The small air slide that separates our blanks needs an adjustable end stop for its return stroke.

Datum: the middle of the slide's underside, x across, z up. The body's rear face is flat from x -21 to 9 and z 0 to 18, and has two M3 threads, 7.5 mm deep, at x -14 and x -3, z 9. The moving table's rear end covers x -21 to 5 and z 18 to 26. At rest it stands 3 mm short of the plane of the body's rear face.

The slide pushes rearward with 39 N, and with 55 N if the air rises to 7 bar. The rest position must be set finely from behind and stay put. Dry, indoor use; five machines a year, one stop in each.

A flat plate on the body's rear face can carry a screw that meets the table's end. The screw is an M5 at x -18, z 24, facing the table's end and above the body. Its thread runs through the full 8 mm, and a lock nut holds the setting.

The push acts 20 mm above the plate's lower edge and the two M3 screws only 5 mm above it, so they carry 55 x 20/5 = 220 N together. That is little for M3. The plate itself bends with 55 x 15 = 825 N mm, about 2 N/mm² at 8 mm thickness.

Aluminium 6061 is therefore enough, milled from flat bar to 47 x 27 mm with two 3.4 mm holes. The corners are rounded to 1 mm. The plate runs 24 mm past the slide on the left.

The model, in CadQuery:

```python
"""Stop plate. x and z count from the middle of the slide's underside, y rearward from the body's rear face."""

import cadquery as cq

CLEARANCE = {3: 3.4, 4: 4.5, 5: 5.5, 6: 6.6, 8: 9}
PLATE_T, PLATE_SCREWS, STOP_BOLT = 8, [(-14, 9), (-3, 9)], (-18, 24)


result = (
    cq.Workplane("XY", origin=(-45, 0, 4))
    .box(47, PLATE_T, 27, centered=False)
    .edges("|Y")
    .fillet(1)
    .faces("<Y")
    .workplane(origin=(0, 0, 0))
    .pushPoints(PLATE_SCREWS)
    .hole(CLEARANCE[3])
    .faces("<Y")
    .workplane(origin=(0, 0, 0))
    .pushPoints([STOP_BOLT])
    .hole(5)
)
```
